An open toy radar dish consists of a flat ring on two crossed ribs. This rib also carries the dish on its tilt pivot. Datum: the tilt axis; "out" is along the dish's own axis.

- Pivot: a 2 mm screw, with a 5 mm washer pressing 20 N. Round the screw's lower half stands a fixed dog of 2.05 mm radius, spanning 140 degrees and 2.4 mm high. The dish must tilt from 40 degrees above level, over the top, to 40 on the other side, and stop against it.
- Ring: its underside is 19.8 mm out. Slots of 3.92 x 2.92 mm lie 19 mm either side.
- Second rib: 3 mm thick, crosses at right angles. On the dish's axis it fills 3.5 to 26.5 mm out, and is notched up to 6 mm.
- A 24.5 mm gear turns below, its top 7.6 mm under the pivot and about 27 mm from the mast. Clear it at every tilt.
- Load: about 3 N at the ring, against the stop.
- No glue. 50,000 a year.

The gear below decides how far the rib may bulge. It is a bow 5 mm wide, 22 mm in outer radius, widening to small seats under the ring. At the lowest tilt a seat's corner hangs 5.3 mm below the pivot, which leaves 2.3 mm to the gear.

Plywood 3 mm thick, laser cut, stands higher than the 2.4 mm dog, so the washer clamps the wood.

The eye combines a 2.3 mm screw hole with a sector of 2.15 mm radius over 240 degrees. The dog fills 140 of these, so the dish has 100 degrees of travel. A 3.7 mm tail radius leaves 1.5 mm of wood round the sector.

A notch from 6 mm outward takes the second rib. At each tip a 4 mm tab, slit once so that it springs, presses into the ring.

CAD program (CadQuery, mm):

```python
"""Main rib."""

import math
import cadquery as cq

PLY = 3  # a pale plywood such as basswood; set to each batch's measured thickness, which all slots follow
KERF = 0.15  # a slit is one pass of the beam
GRIP = 0.08  # slots are this much smaller than their tabs
TIP_TAB = 4
TAB_LEAD = 0.3  # chamfer on a tab's corners
SLIT_ROOT = 1.5  # slits reach this far into the plate, so that a tab's fingers spring
DOG_R = 2.05
DOG_ANGLE = 140
DOG_PLAY = 0.1
LOWEST_TILT = 40  # above level, either side of upright
RING_OUT_R, RING_IN_R, RING_AT = 22, 17, 19.8
PAD_CORNER = 0.8
TIP_R = 19
RIB_CENTRE, RIB_SEAT = 25.5, 21.5
TAIL_R = 3.7
HALVING_AT = RIB_CENTRE - (RING_OUT_R + RING_IN_R) / 2
CLEARANCE_D = 2.3


def sector(radius, middle, angle):
    start, mid, end = [
        (radius * math.cos(math.radians(a)), radius * math.sin(math.radians(a)))
        for a in (middle - angle / 2, middle, middle + angle / 2)
    ]
    return cq.Workplane("XY").lineTo(*start).threePointArc(mid, end).close().extrude(PLY)


RIB_TABS = [(side * TIP_R, RING_AT) for side in (-1, 1)]


def rib_bow():
    """The bow that both ribs share, with a seat and a tab for the ring at each tip."""
    pads = (
        cq.Workplane("XY")
        .center(0, RING_AT)
        .rect(2 * RIB_SEAT, 2 * PLY)
        .extrude(PLY)
        .edges("|Z")
        .fillet(PAD_CORNER)
    )
    above = (
        cq.Workplane("XY")
        .center(0, RING_AT + RING_OUT_R)
        .rect(2 * RING_OUT_R + 2, 2 * RING_OUT_R)
        .extrude(PLY)
    )
    inside = cq.Workplane("XY").center(0, RIB_CENTRE).circle(RING_IN_R).extrude(PLY)
    tabs = (
        cq.Workplane("XY")
        .pushPoints(RIB_TABS)
        .box(TIP_TAB, PLY, PLY, centered=(True, False, False))
        .edges("|Z and >Y")
        .chamfer(TAB_LEAD)
    )
    return (
        cq.Workplane("XY")
        .center(0, RIB_CENTRE)
        .circle(RING_OUT_R)
        .extrude(PLY)
        .union(pads)
        .cut(above)
        .cut(inside)
        .union(tabs)
    )


tail = (
    cq.Workplane("XY")
    .box(2 * TAIL_R, HALVING_AT, PLY, centered=(True, False, False))
    .union(cq.Workplane("XY").circle(TAIL_R).extrude(PLY))
)

# halving joint
halving = (
    cq.Workplane("XY")
    .center(0, HALVING_AT)
    .box(PLY - GRIP, HALVING_AT, PLY, centered=(True, False, False))
)

slits = (
    cq.Workplane("XY")
    .pushPoints([(x, y + (PLY - SLIT_ROOT) / 2) for x, y in RIB_TABS])
    .rect(KERF, PLY + SLIT_ROOT + KERF)
    .extrude(PLY)
)

rib = (
    rib_bow()
    .union(tail)
    .cut(cq.Workplane("XY").circle(CLEARANCE_D / 2).extrude(PLY))
    .cut(sector(DOG_R + DOG_PLAY, -90, DOG_ANGLE + 180 - 2 * LOWEST_TILT))  # the dog's way
    .cut(halving)
    .cut(slits)
)

result = rib
```
